At each end of its stroke an air cylinder's piston must land softly on metal. One of these goes on each piston face, so 2,000 are needed a year.

- The piston face has a central hub, 19.0 mm across and 1.4 mm high. The bore round it is 41.28 mm.
- Axial room between piston face and end wall: 3 mm.
- One end wall is flat. The other has a 15.88 mm hole with a 0.4 mm chamfer, through which the rod runs.
- Energy per landing: 1.8 J, from a load of 40 kg at 300 mm/s. At rest it may carry 1,338 N.
- Air comes in from the outer edge. It must reach the middle of the piston at once, or the stroke starts weak.
- Greased surroundings, 0 to 50 °C.
- It must not tilt the piston when it lands.

Nitrile stands the grease, and at 90 Shore A a 3 mm sheet is stiff enough to hold the piston's place. A flat ring can be cut from sheet in one stroke of a steel-rule die, with no mould to pay for.

The ring is 19.2 mm inside, so the hub centres it, and 29 mm outside. That leaves about 355 mm² of rubber and 3.8 MPa under the resting load. I estimate 3 kN/mm, to be tested; 1.8 J then gives a blow of about 3.3 kN and 1.1 mm of travel. That is 37% of the thickness, too much for rubber that is struck at every stroke. At a fair 0.4 mm of travel the ring takes only about 0.25 J, a seventh of the need. So before it is made, the machine must be given shock absorbers that slow the 40 kg to 0.11 m/s ahead of each landing.

A closed ring would leave only the 678 mm² outside it under pressure at the start, half the piston. A 3 mm gap lets the air in, with its corners rounded R0.5. The gap takes rubber from one side, so the outer edge is shifted 0.3 mm toward it. This brings the centre of the area back to the rod's axis. The ring is bonded to the piston.

The model, in CadQuery:

```python
"""Bumper. One is bonded to each face of the piston; its gap is at +Y."""

import cadquery as cq

BUMPER_OD, BUMPER_ID, BUMPER_T = 29, 19.2, 3
BUMPER_GAP, BUMPER_R = 3, 0.5  # air passes the gap and reaches the middle of the piston
BUMPER_SHIFT = 0.3  # the rim lies toward the gap, so that it bears on the rod's axis

gap = cq.Workplane("XY").box(BUMPER_GAP, BUMPER_OD, BUMPER_T, centered=(True, False, False))

bumper = (
    cq.Workplane("XY")
    .moveTo(0, BUMPER_SHIFT)
    .circle(BUMPER_OD / 2)
    .moveTo(0, 0)
    .circle(BUMPER_ID / 2)
    .extrude(BUMPER_T)
    .cut(gap)
    .edges("|Z")
    .edges(cq.selectors.BoxSelector((-BUMPER_GAP, 1, 0), (BUMPER_GAP, BUMPER_OD, BUMPER_T)))
    .fillet(BUMPER_R)
)

result = bumper
```
